For repairs, a mechanic swings this part up by hand to hold a tipped load bed at 30 degrees, and afterwards lays it flat on the frame. Measured from its pivot, a 10 mm pin between two lugs 10 mm apart, the frame's top lies 17 mm below, a cross tube's rear face begins 373 mm ahead, and another tube stands 43 mm behind with its top 23 mm above, against which the part leans in use; the bed offers the lower edge of a steel box section about 250 mm behind and 247 mm above. It may have to carry 3 kN if the bed is still loaded, works outdoors, and 200 are needed a year.

It is a strut about 350 mm long that must lie flat in a 10 mm fork, so a flat plate cut by laser is enough. At 8 mm it has 1 mm of play on each side.

The plate is 32 mm deep. Buckling sideways, its weak direction, starts near pi² x 210,000 x 1,365 / 348² = 23 kN, well above 3 kN. I use S355 for the small contact at the tip.

A notch 348 mm from the pivot takes the box section's edge, and a nose beyond it keeps the edge from slipping off. The whole length ahead of the pivot is 365 mm, so it drops in behind the cross tube with 8 mm to spare.

The lower edge rests on the frame along most of its length. Near the pivot it rises by 2 mm and the end is rounded, so the plate can turn without catching. The hole is 10.3 mm, loose enough to swing after powder coating.

The model, in CadQuery:

```python
"""Bed prop. About its pivot, as it lies on the frame rail. Swung back against the ram tube, it takes the edge of a bed bearer in its notch."""

import cadquery as cq

HEAVY_T = 8
PIVOT_Z = (420, 500)
ROLLER = (40, 20)
CHANNEL = (30, 49, 4)
FRAME_TOP = PIVOT_Z[1] + ROLLER[0] / 2 + CHANNEL[2]
PROP_PIVOT = (-48, 541)
PROP_L = 348
PROP_HALF = 15

low = FRAME_TOP - PROP_PIVOT[1]
notch = [(-PROP_L - 6, PROP_HALF), (-PROP_L, -5), (-PROP_L - 17, -10), (-PROP_L - 17, low)]

result = (
    cq.Workplane("YZ")
    .polyline([(12, -PROP_HALF), (12, PROP_HALF), *notch, (-40, low), (-25, -PROP_HALF)])
    .close()
    .moveTo(0, 0)
    .circle(10.3 / 2)
    .extrude(-HEAVY_T)
    .edges("|X and >Y")
    .fillet(11)
    .edges("|X")
    .filter(lambda e: e.Center().y < -PROP_L / 2)
    .fillet(2)
)
```
